- Moving seat of a hydraulic counterbalance cartridge: load or pilot pressure lifts it against a spring.
- Datum: the sleeve's end, where the poppet rests. Going in: bore 16.2 to 8.1, then 12.5. Pilot oil enters at 7.1, the side port lies from 13.5 to 25.5, a rod seal at 28 to 29.3.
- A check piston with a 140° cone closes the tip, 38.1 in. Its 4 mm stem runs out through the poppet, inside a 5.8 mm spring that pushes between the two. A 7 mm washer on the stem must land on the poppet's outer end.
- Setting spring: 19.5 outside, 11.3 inside, about 950 N when load alone opens the seat at 345 bar. The chamber round it is 20.25 wide and must drain to the side port.
- Pilot area three times the load area. A stop 6.5 above the datum ends the lift at 2 mm.
- 80 L/min; 3,000 a year.

950 N at 34.5 MPa allows 27.5 mm² of load area. A seat edge of 11 mm under the 12.5 mm rod gives 27.7; the 16.2 mm piston adds 83.4 for the pilot, a ratio of 3.

The edge must last and the fits are close, so the piece is turned from 100Cr6 and hardened. Rod, piston and seat are then ground in one holding, and the tip is lapped. The rod is 0.015 under its bore and guides; the piston has 0.035. Three shallow grooves centre the lands.

Oil passes a 10 mm throat and four 5.5 mm windows, 95 mm² together, which stay clear of the rod seal. Load pressure round the throat's wall squeezes it with 2 × 34.5 × 12.5² / (12.5² - 10²) = 190 MPa, and more at the thin lip of the seat.

The outer end has a 19.6 mm flange for the setting spring and a 10 mm boss to centre it. A 6.2 mm pocket takes the check spring, and with a 1.5 mm cross hole it drains the chamber. Roots have 0.8 mm radii.

CAD program (CadQuery, mm):

```python
"""Poppet. z = 0 at its tip and z points out; the sleeve's end, the brief's datum, is at z = 38.1."""

import cadquery as cq

LAND_D = 23
LAPPED_FIT = 0.015
CHAMFER = 0.3
BREAK = 0.15
PISTON_FIT = 0.035  # wider than the rod's: the sleeve screws into its housing, which draws its bore in round the piston; the rod guides the poppet
ROD_D, SEAT_D, PISTON_D = 12.5, 11, 16.2  # relief area 27.7 mm2 between rod and seat, pilot area 83 mm2 between piston and rod
ROD_L = 31.3
PISTON_L = 6.8
FLANGE_D = 19.6
FLANGE_T = 2
BOSS_D = 10
BOSS_L = 2.5
ROOT_R = 0.8
THROAT_D, THROAT_L, SEAT_CONE_L, TIP_D, TIP_L = 10, 19.1, 1.5, 12, 1  # the throat's floor takes back the jet's thrust
WINDOW_D, WINDOW_Z, WINDOWS = 5.5, 16.2, 4
POCKET_D, POCKET_FLOOR, VENT_D, VENT_Z = 6.2, 21.1, 1.5, 22.2  # vents the spring chamber to the side port beyond the windows; it passes no seal
BALANCE_Z, BALANCE_W, BALANCE_DEPTH = (25, 26.8, 33.5), 0.7, 0.3  # grooves that centre the lapped lands
PIN_D = 4
PIN_PLAY = 0.1
PISTON_TOP = ROD_L + PISTON_L
POPPET_L = PISTON_TOP + FLANGE_T + BOSS_L


def turned(outline):
    """A turned shape, from the (diameter, z) corners of its half section."""
    points = [(d / 2, z) for d, z in outline]
    return cq.Workplane("XZ").polyline(points).close().revolve(360, (0, 0, 0), (0, 1, 0))


def groove(d1, d2, z, width):
    return turned([(d1, z), (d2, z), (d2, z + width), (d1, z + width)])


def root(piece, z, which=0):
    """The inner edge of the shoulder at z, or with -1 the outer edge of a floor."""
    circles = piece.edges("%CIRCLE").filter(lambda e: abs(e.Center().z - z) < BREAK)
    return circles.sort(lambda e: e.radius())[which].val()


def cross_holes(d, z, count=1):
    """Radial holes, evenly spaced, the first toward +x."""
    hole = cq.Workplane("YZ", origin=(0, 0, z)).circle(d / 2).extrude(LAND_D)
    return [hole.rotate((0, 0, 0), (0, 0, 1), i * 360 / count) for i in range(count)]


ROD, PISTON, PIN_GUIDE_D = ROD_D - LAPPED_FIT, PISTON_D - PISTON_FIT, PIN_D + PIN_PLAY
POPPET_OUT = [(TIP_D, 0), (ROD, TIP_L), (ROD, ROD_L), (PISTON, ROD_L), (PISTON, PISTON_TOP)]
POPPET_BOSS = [(FLANGE_D, POPPET_L - BOSS_L), (BOSS_D, POPPET_L - BOSS_L), (BOSS_D, POPPET_L - CHAMFER), (BOSS_D - 2 * CHAMFER, POPPET_L)]
SEAT_CONE = [(THROAT_D, SEAT_CONE_L), (SEAT_D, 0)]
BALANCE_GROOVES = [(ROD if z < ROD_L else PISTON, z) for z in BALANCE_Z]

inside = [(POCKET_D, POPPET_L), (POCKET_D, POCKET_FLOOR), (PIN_GUIDE_D, POCKET_FLOOR), (PIN_GUIDE_D, THROAT_L), (THROAT_D, THROAT_L)]
poppet = turned(POPPET_OUT + [(FLANGE_D, PISTON_TOP)] + POPPET_BOSS + inside + SEAT_CONE)
roots = [root(poppet, z) for z in (ROD_L, PISTON_TOP, POPPET_L - BOSS_L)] + [root(poppet, THROAT_L, -1)]
poppet = poppet.newObject(roots).fillet(ROOT_R)
for d, z in BALANCE_GROOVES:
    poppet = poppet.cut(groove(d - 2 * BALANCE_DEPTH, d, z, BALANCE_W))
for hole in cross_holes(WINDOW_D, WINDOW_Z, WINDOWS) + cross_holes(VENT_D, VENT_Z):
    poppet = poppet.cut(hole)

result = poppet
```
